A level cross member ties the two sides of a spraying drone's landing gear and carries its pump. Measured from the middle, fittings with 17.8 mm bores receive it at both ends. Their shoulders are 257.8 mm out, and upright M3 bolts cross them at 238.6 mm. Landing at twice its weight, the craft spreads its legs and pulls on the member with about 130 N. The pump and its plate, 0.5 kg together, hang from clamps, centred about 107 mm to one side of the middle, and the pump shakes at 20 to 25 Hz while spraying and 50 Hz at full speed. 300 a year; wet ground and chemicals.

The pull hardly matters: 130 N on two 3 × 1.2 mm bearing faces at the bolt is 18 MPa. The pump's shaking does, so I look at stiffness.

A 17.5 mm tube with a 1.2 mm wall fits the bores. Taken as a beam resting on its bolts, 477 mm apart, it has about 100 N/mm under the pump. With 0.5 kg that rings near 70 Hz, well above spraying. The pump sits beside the tube and its plate bends too, so the real figure will be lower and may come near 50 Hz. That has to be tested.

I use 7075-T6, whose strength resists dents and bends from stones. The tube is sawn to 515.2 mm, which leaves 0.2 mm at each shoulder so that it never forces the legs apart. Its only holes are the two for the bolts; the pump's clamps grip the plain outside. It is anodised.

The model, in CadQuery:

```python
"""Brace. Z runs along the tube from its middle; the upright bolts cross it along X."""

import math
import cadquery as cq

INCH = 25.4  # metal tube is stocked in inch sizes
M3_CLEAR = 3.4
ROD_D, ROD_WALL = 11 / 16 * INCH, 1.2  # skids and brace
SKID_X = 300
FOAM_D = 34
SKID_Z = FOAM_D / 2
LEAN = 23.5
SIN, COS = math.sin(math.radians(LEAN)), math.cos(math.radians(LEAN))
BRACE_Z = 80
BRACE_SEAT = 15
BRACE_BOLT = 34
BRACE_AT = (BRACE_Z - SKID_Z) / COS
BRACE_HALF = SKID_X - BRACE_AT * SIN

start = BRACE_SEAT - BRACE_HALF
end = BRACE_HALF - BRACE_SEAT

tube = (
    cq.Workplane("XY", origin=(0, 0, start))
    .circle(ROD_D / 2)
    .circle(ROD_D / 2 - ROD_WALL)
    .extrude(end - start)
)
cross_holes = (
    cq.Workplane("YZ")
    .pushPoints([(0, s * (BRACE_HALF - BRACE_BOLT)) for s in (1, -1)])
    .circle(M3_CLEAR / 2)
    .extrude(ROD_D, both=True)
)

result = tube.cut(cross_holes)
```
